We need a hollow arm that carries vapour from the central tube of a distillation adapter to an upright port at its side, and lets condensate run back.

Datum: the centre of the arm's inner end, which faces the central tube. There it meets a level stub, 21 mm outside with a 17 mm bore. Its outer end is 35 mm out and 36 mm up, pointing straight up, and meets a port with the same 21 and 17 mm. Both neighbours expand 3.3 millionths per kelvin.

A user may push down on the port with 40 N, along its axis. The inside sees full vacuum, solvents, acid and 200 C, and the liquid must stay visible. Each adapter has one arm to the left and one to the right, so plan for 4,000 a year, without moulds.

I use 21 x 2 mm borosilicate 3.3 tube. It matches both neighbours in size and expansion, so it fuses to them without an inner step, though its level end keeps a film of liquid until tipped.

I bend it in a broad flame under light blowing, which keeps it round without a mould. The centre-line radius is 31.5 mm. That leaves 3.5 mm straight at the inner end and 4.5 mm at the upper one for the seals. A tighter bend would thin the outer wall more: the outside stretches by 10.5 / 31.5, a third, where a 21 mm radius would stretch it by half.

The 40 N push acts 35 mm from the inner end. That is 1,400 N mm over a section modulus of 519 mm³, or 2.7 MPa, under the 7 MPa I allow.

The same piece, turned half round about the vertical, serves left and right.

The model, in build123d:

```python
"""Arm. Quarter bend; its origin is the middle of the end that meets the stem."""

from build123d import *

CROSS_Z = 67.5
SIDE_Z = 103.5  # seals under the side sockets
SIDE_X = 50
LIP_X = 15  # seals between the side lips and the arms
ARM_D, ARM_WALL = 21, 2
ARM_BORE = ARM_D - 2 * ARM_WALL
BEND_R = 1.5 * ARM_D  # the tightest bend of glass tube
ARM_REACH = SIDE_X - LIP_X
ARM_RISE = SIDE_Z - CROSS_Z

with BuildPart() as arm:
    with BuildLine(Plane.XZ):
        FilletPolyline((0, 0), (ARM_REACH, 0), (ARM_REACH, ARM_RISE), radius=BEND_R)
    with BuildSketch(Plane.YZ):
        Circle(ARM_D / 2)
        Circle(ARM_BORE / 2, mode=Mode.SUBTRACT)
    sweep()

result = arm.part
```
